Lower plate of a humanoid's pelvis. It closes the frame between the hips and carries two electronic units.

Datum: the waist's vertical axis at the plate's upper face; x left, y rear.
- Two hip cheeks stand on it at x = ±44 to ±54, with M4 threads at x = ±49, y = −26, 0 and 26. Each pushes up to 1.7 kN fore and aft.
- The waist drive, 78 mm across, passes down through it.
- Underneath: an inertial unit (36 × 24 mm) at y = −60 and a power splitter (64 × 22 mm) at y = 60, each with M3 threads at x = ±12.
- Two 5 mm leg cables come down to the splitter at x = ±24, with their contacts.
- On top: two plastic covers, 106 mm wide, out to y = ±74, held from below by 2.9 mm tapping screws at x = ±38, y = ±52.
- The hip links swing from x = ±55 outward.
- 50 a year.

A flat plate does all of this. I take 5 mm 6061, since the stress is low, and mill it in one clamping with all its holes, except for the recesses underneath.

It measures 108 × 148 mm with 8 mm corners. The width ends flush with the cheeks, 1 mm short of the hip links, and the length carries the covers out to their ends.

The 80 mm hole clears the waist drive by 1 mm all round. Beside it a strip of 14 mm remains, less 4.5 mm for the middle screw. If the whole 1.7 kN ran through that strip, it would see 1,700 / (9.5 × 5) = 36 MPa.

The inertial unit sits on the same plate as the hips, so it reads the pelvis directly, with no bracket that could shake.

The cables get 12.5 mm holes straight above the splitter, wide enough for their contacts. The covers' screws are recessed 2 mm from below; the M4 heads stand on the plate, where nothing is in their way.

CAD program (build123d, mm):

```python
"""Pelvis floor. Its underside lies on z = 0, so the brief's datum, at the upper face, is at z = 5."""

from collections import namedtuple
from dataclasses import dataclass
from build123d import *

UP = (Align.CENTER, Align.CENTER, Align.MIN)
FAR = 400  # a cut that runs right through
PELVIS_X = 54
Thread = namedtuple("Thread", "pitch drill clear head key sink")  # ISO 261 coarse, ISO 273 medium, ISO 4762 head
THREAD = {
    2: Thread(0.4, 1.6, 2.4, 3.8, 1.5, 4.4), 2.5: Thread(0.45, 2.05, 2.9, 4.5, 2, 5.2), 3: Thread(0.5, 2.5, 3.4, 5.5, 2.5, 6.2),
    4: Thread(0.7, 3.3, 4.5, 7, 3, 7.6), 5: Thread(0.8, 4.2, 5.5, 8.5, 4, 9.2), 6: Thread(1, 5, 6.6, 10, 5, 11),
}
SHIM = 0.2  # chosen at assembly in steps of 0.01, so that each ring of an output bearing is nipped by 0.01 when disc and link are down on their seats
GAP = 1  # between two links at a module
Gear = namedtuple("Gear", "ratio rated peak od width pcd screw cup pitch_d boss bore boss_pcd boss_screw grams")
Motor = namedtuple("Motor", "stack length gap_d air bore rim slots torque rpm grams")
Roller = namedtuple("Roller", "bore od width pitch_d grams")
Ball = namedtuple("Ball", "name bore od width land")
Bolts = namedtuple("Bolts", "count thread pcd")
Dowels = namedtuple("Dowels", "d length at")  # two, opposite each other
Drive = namedtuple("Drive", "d hole bolts cover_d socket plug_w room")
BOARD_T = 1.6
COVER_WALL = 1.3
LIP = 1.2
CLAMP_T = 2
CLAMP_SPIGOT = 1.5
WASHER_ROOM = 0.6
SPIGOT = 2
ENCODER_T = 1.5
ENCODER_GAP = 0.5
BRAKE_ROOM = 11
LARGE_DRIVE = Drive(56, 15, Bolts(3, 2.5, 48), 59.6, (13, 25), 10, 6.5)


@dataclass(eq=False)
class Module:
    """A joint module. Its output face lies on z = 0; motor and drive follow toward +z."""
    size: int
    od: float
    gear: Gear
    motor: Motor
    roller: Roller
    ball: Ball
    mount: Bolts
    output: Bolts
    dowels: Dowels
    spline_screws: int
    flange_d: float
    pilot_d: float
    seal_d: float
    tube: tuple
    ring: tuple
    pad: tuple
    shield_t: float
    rear_screw: float
    drive: Drive
    brake: bool = False

    def __post_init__(self):
        gear, motor, ball = self.gear, self.motor, self.ball
        self.name = f"{self.size}B" if self.brake else f"{self.size}"
        self.front = GAP + self.ring[1]
        self.roller_z = self.front - SPIGOT + SHIM
        self.clamp_z = self.roller_z + self.roller.width
        self.cup_z = self.clamp_z + SHIM + CLAMP_T
        self.hub_z = self.clamp_z + SHIM - CLAMP_SPIGOT
        self.boss_t = min(gear.boss_screw, 5)
        self.boss_grip = self.cup_z + self.boss_t - self.hub_z
        self.tube_seat = self.tube[0] - (self.tube[0] - self.tube[1]) / 5
        self.spline_z = self.cup_z + gear.cup
        self.shield_z = self.spline_z + gear.width
        self.winding = (motor.length - motor.stack) / 2
        self.stack_z = self.shield_z + self.shield_t + gear.screw + 1 + self.winding
        self.brake_z = self.stack_z + motor.stack + self.winding + 1
        self.hub_d = ball.od + 3.5
        self.rear = self.brake_z + (BRAKE_ROOM + SPIGOT) * self.brake + 2.5 * (self.hub_d > motor.bore)
        self.back = self.rear + self.shield_t
        self.ball_z = (self.shield_z + LIP, self.back - LIP - WASHER_ROOM - ball.width)
        self.encoder_z = [self.back + ENCODER_GAP + k * (ENCODER_T + ENCODER_GAP) for k in range(3)]
        self.board_z = self.encoder_z[2] + ENCODER_T
        self.socket_z = self.board_z + BOARD_T + 3.8
        self.length = self.board_z + BOARD_T + self.drive.room + COVER_WALL
        self.spline = Bolts(self.spline_screws, gear.screw, gear.pcd)
        self.boss = Bolts(self.output.count, gear.boss_screw, gear.boss_pcd)
        self.rear_bolts = Bolts(3, self.rear_screw, (self.od + gear.od) / 2)


BALL_6804 = Ball("6804", 20, 32, 7, 23.8)
M20 = Module(20, 78, Gear(100, 40, 82, 70, 7.5, 62, 3, 21.3, 50.8, 32, 16, 24, 5, (130, 56, 58)),
             Motor(10, 20, 51, 0.6, 40, 2, 18, 0.75, 4500, (89, 103, 72)), Roller(40, 65, 10, 52, (93, 67)), BALL_6804,
             mount=Bolts(8, 3, 71.5), output=Bolts(8, 4, 33), dowels=Dowels(4, 8, (0, 18)), spline_screws=12, flange_d=48, pilot_d=18, seal_d=55, tube=(14, 12),
             ring=(41, 7), pad=(22, 8), shield_t=2, rear_screw=2, drive=LARGE_DRIVE)
CHEEK_T = 10
CHEEK_SCREWS = (-26, 0, 26)
PELVIS_FLOOR_T = 5
PELVIS_FLOOR_Y = 74
PELVIS_UNIT_Y, PELVIS_UNIT_SCREWS, LEG_LEAD = 60, [(-12, 0), (12, 0)], (24, 60)


def polygon(plane, points, radius=0):
    with BuildSketch(plane) as sketch:
        with BuildLine():
            Polyline(*points, close=True)
        make_face()
        if radius:
            fillet(sketch.vertices(), radius)
    return sketch.sketch


def slab(plane, points, start, end, radius=0, mode=Mode.ADD):
    extrude(polygon(plane.offset(start), points, radius), end - start, dir=plane.z_dir, mode=mode)


def oblong(xs, ys):
    return [(xs[0], ys[0]), (xs[1], ys[0]), (xs[1], ys[1]), (xs[0], ys[1])]


def both(half):
    return -half, half


def block(xs, ys, zs, radius=0, mode=Mode.ADD):
    slab(Plane.XY, oblong(xs, ys), *zs, radius, mode)


def rounds(plane, points, d, start, end, mode=Mode.ADD):
    """Cylinders along the plane's normal."""
    with Locations(*[plane.location * Pos(x, y, min(start, end)) for x, y in points]):
        Cylinder(d / 2, abs(end - start), align=UP, mode=mode)


def holes(plane, points, d, start=-FAR, end=FAR):
    rounds(plane, points, d, start, end, Mode.SUBTRACT)


CENTRE = [(0, 0)]
PELVIS_SCREWS = [(x, y) for x in both(PELVIS_X - CHEEK_T / 2) for y in CHEEK_SCREWS]
PELVIS_COVER_SCREWS = [(x, y) for x in both(38) for y in both(52)]

with BuildPart() as floor:
    block(both(PELVIS_X), both(PELVIS_FLOOR_Y), (0, PELVIS_FLOOR_T), 8)
    holes(Plane.XY, CENTRE, M20.od + 2)
    holes(Plane.XY, PELVIS_SCREWS, THREAD[4].clear)
    holes(Plane.XY, [(x, y) for x, _ in PELVIS_UNIT_SCREWS for y in both(PELVIS_UNIT_Y)], THREAD[3].clear)
    holes(Plane.XY, PELVIS_COVER_SCREWS, THREAD[3].clear)
    holes(Plane.XY, PELVIS_COVER_SCREWS, THREAD[3].sink, 0, 2)
    holes(Plane.XY, [(x, LEG_LEAD[1]) for x in both(LEG_LEAD[0])], 12.5)

result = floor.part
```
